Eighteen motor coils must be joined into three phases and a star point at the winding's rear end. Design the carrier that keeps these wires apart at 600 V. Heights start at the end insulator's rim, angles at its notch.
- The rim runs from radius 56.9 to 58.2 mm; its notch is 4 mm wide and 2.2 mm deep.
- Coils stand every 20° and belong to phases U, V, W in turn, starting at 100°. Both ends of each coil rise there. The links are sleeved wire, 1.2 mm thick.
- Three phase leads and a sensor pair leave at 90°, rearward, in a duct of 18.4 × 3.9 mm inside, centred at radius 53.5 mm. Each phase has a crimp splice 2.9 × 2 × 6 mm, and so has the star point.
- A sensor, 8 × 1.6 mm, sits on a coil at 80°.
- Parts of 84 mm diameter turn inside; a 99 mm disc turns 8.3 mm above the rim.
- Flame class V0; set in epoxy afterwards. 5,000 a year.

With links of three phases crossing the same coils, separation must not depend on the winder's care. Each phase gets a circular groove of its own, 2.2 mm wide, between 1.2 mm walls, at radii of 53.6, 50.2 and 46.8 mm. Twenty-one slots in the 1.4 mm floor bring up the coil ends, the extra star ends and the sensor, the last two into stretches of groove that the phases leave free. The star point's splice lies on edge in the outer groove, at 68°.

The shape has many small walls but no undercuts, so it is injection-moulded in PBT-GF30 V0, with slightly tapered walls. It is 4.3 mm high over the grooves, well below the turning disc, and its 89 mm bore clears the parts inside.

At 90° the two inner grooves open into a bay. Five fins, 1.4 mm thick, rise from it at 4.25 mm pitch to 11 mm above the rim and form four cells: one for each phase's splice and one for the sensor. The outermost fins close the outer groove, so phase U's lead rises through its floor slot at 100° straight into its cell. The fins also reach into the duct and locate it. A 2 mm skirt centres the ring on the rim, and a 3.8 mm lug in the notch sets its angle.

CAD program (CadQuery, mm):

```python
"""Connection ring."""

from math import cos, radians, sin
import cadquery as cq

FRONT_REGISTER = 122
SLOTS = 18
SLOT_PITCH = 360 / SLOTS
SLOT_BOTTOM = 56
CROWN_T = 1.5
TRACKS, TRACK_W, TRACK_WALL, TRACK_FLOOR, TRACK_TOP = (53.6, 50.2, 46.8), 2.2, 1.2, 1.4, 4.3
SKIRT_H, NOTCH_W, TAIL_ARC = 2, 4, 9
FIRST_COIL = 100
SENSOR_ANGLE = 80
CELLS, CELL_PITCH, FIN_T, FIN_H = 4, 4.25, 1.4, 11
GUARD_H = 5.5
GUARD_WALL = 0.8
GUARD_Y = 53.5

INSULATOR_D = FRONT_REGISTER - 1
CROWN_R = SLOT_BOTTOM + 0.7
STAR_COILS = [FIRST_COIL - n * SLOT_PITCH for n in (3, 2, 1)]
TAIL_SLOTS = [*[(TRACKS[n % 3], FIRST_COIL + n * SLOT_PITCH) for n in range(SLOTS)], *[(TRACKS[0], a) for a in STAR_COILS[1:]], (TRACKS[1], SENSOR_ANGLE)]


def polar(r, angle, along=0):
    """The point at a radius and angle, moved along the tangent."""
    a = radians(angle)
    return r * cos(a) - along * sin(a), r * sin(a) + along * cos(a)


def arc_slot(sketch, r, angle, arc, width):
    """Add a round-ended slot that follows an arc about the origin."""
    start, end, half = angle - arc / 2, angle + arc / 2, width / 2
    return (
        sketch.moveTo(*polar(r + half, start))
        .threePointArc(polar(r + half, angle), polar(r + half, end))
        .threePointArc(polar(r, end, half), polar(r - half, end))
        .threePointArc(polar(r - half, angle), polar(r - half, start))
        .threePointArc(polar(r, start, -half), polar(r + half, start))
        .close()
    )


def make_connection_ring():
    """It sits on the end insulator's rim, and keeps each phase's links in a groove of their own."""
    skirt, rim, lean = CROWN_R + CROWN_T + 0.2, INSULATOR_D / 2 - 0.5, 0.05
    walls = [TRACKS[0] + (TRACK_W + TRACK_WALL) / 2, *[r - (TRACK_W + TRACK_WALL) / 2 for r in TRACKS]]
    sections = cq.Workplane("XZ")
    for r in walls:
        near, far = r - TRACK_WALL / 2, r + TRACK_WALL / 2
        sections = sections.polyline([(near, TRACK_FLOOR), (far, TRACK_FLOOR), (far - lean, TRACK_TOP), (near + lean, TRACK_TOP)]).close()
    carrier = sections.revolve(360, (0, 0, 0), (0, 1, 0))

    # An open bay under the duct
    bay = cq.Workplane("XY", origin=(0, walls[-1] + TRACK_WALL, 0)).box(CELLS * CELL_PITCH, rim, TRACK_TOP, centered=(True, False, False))
    carrier = carrier.cut(bay)

    # Floor, with a skirt round the insulator's rim and a lug for its notch
    inner = walls[-1] - TRACK_WALL / 2
    floor = (
        cq.Workplane("XZ")
        .polyline([(inner, 0), (skirt, 0), (skirt + 0.3, -SKIRT_H), (rim - 0.1, -SKIRT_H), (rim, 0), (rim, TRACK_FLOOR), (inner, TRACK_FLOOR)])
        .close()
        .revolve(360, (0, 0, 0), (0, 1, 0))
    )
    lug = cq.Workplane("XY", origin=(CROWN_R + 0.4, 0, -SKIRT_H)).box(CROWN_T + 0.4, NOTCH_W - 0.2, SKIRT_H, centered=(False, True, False))
    carrier = carrier.union(floor).union(lug)

    tails = cq.Workplane("XY")
    for r, angle in TAIL_SLOTS:
        tails = arc_slot(tails, r, angle, TAIL_ARC, TRACK_W - 0.2)
    carrier = carrier.cut(tails.extrude(TRACK_FLOOR))

    # Fins hold the splices apart, and reach into the duct
    fins = (
        cq.Workplane("XY", origin=(0, GUARD_Y, 0))
        .rarray(CELL_PITCH, 1, CELLS + 1, 1)
        .rect(FIN_T, GUARD_H - 2 * GUARD_WALL - 0.2)
        .extrude(FIN_H, taper=0.6)
    )
    return carrier.union(fins)


result = make_connection_ring()
```
